- Holds one hook of a tension spring. Each mechanism has two: one on a fixed steel plate, one on a swinging arm.
- Both plates are 6 thick, with a 5 mm hole for this part. Their facing sides lie 14 apart, and the two posts point in opposite directions.
- The spring must pull in the plane midway between those sides. Its outside diameter is 12, its wire 1.4.
- Pull: 29 to 54 N, changing each time the wheel is turned. The arm swings 14°, and the hook must turn on the post without slipping off.
- Nothing may stand out on the plate's far side. On the spring's side there is room for 18.
- Dry interior of a kiosk; 200 pieces a year.

The spring's plane lies 7 mm from either plate, so a post with its neck centred at 7 mm fits both places and one drawing is enough.

The neck is 4 mm thick and runs from 1.5 to 12.5 mm above the plate. The hook can settle into line there, while the 8 mm head keeps it on. At 54 N the neck's root sees 54 × 5.5 / 6.3 = 47 MPa, and the shank at the plate 31 MPa, both low for steel under repeated load.

The shank is 5.03 mm, pressed 0.03 mm tight into the hole, with a tapered tip to start it. It is 5.5 mm long, so it stays inside the 6 mm plate. The 8 mm shoulder sets the height.

It is a small round piece, so it is turned from free-cutting bar in one go and zinc plated.

CAD program (build123d, mm):

```python
"""Anchor post."""

from build123d import *

SLAB = 6
SPACER_L = 13
ROLLER_GAP = 1
ARM_RISE = SPACER_L + ROLLER_GAP
POST_D, POST_SHANK, POST_NECK, POST_REACH = 8, 5, 4, ARM_RISE / 2


def outline(points, plane=Plane.XY):
    """A polygon; a third number on a corner is its radius."""
    with BuildSketch(plane) as sketch:
        turning = sum(a[0] * b[1] - a[1] * b[0] for a, b in zip(points, [*points[1:], points[0]]))
        Polygon(*[p[:2] for p in (points if turning > 0 else points[::-1])], align=None)
        for x, y, radius in (p for p in points if len(p) > 2):
            fillet(sketch.vertices().sort_by_distance((x, y, 0))[0], radius)
    return sketch.sketch


def turned(*profile):
    """A body of revolution about z from its half section, as radius and height."""
    with BuildPart() as part:
        revolve(outline(profile, Plane.XZ), Axis.Z)
    return part.part


def post_profile(reach):
    """A pin pressed in 0.03 tight, with a neck for the spring's hook at reach above its shoulder."""
    shank, r = POST_SHANK / 2 + 0.015, POST_D / 2
    return [(shank - 0.4, 0.5 - SLAB), (shank, 1.3 - SLAB), (shank, 0), (r, 0), (r, reach - 5.5), (POST_NECK / 2, reach - 5.5), (POST_NECK / 2, reach + 5.5),
            (r, reach + 5.5), (r, reach + 7), (r - 0.5, reach + 7.5)]


ANCHOR_POST = post_profile(POST_REACH)
profile = ANCHOR_POST

result = turned((0, profile[0][1]), *profile, (0, profile[-1][1]))
```
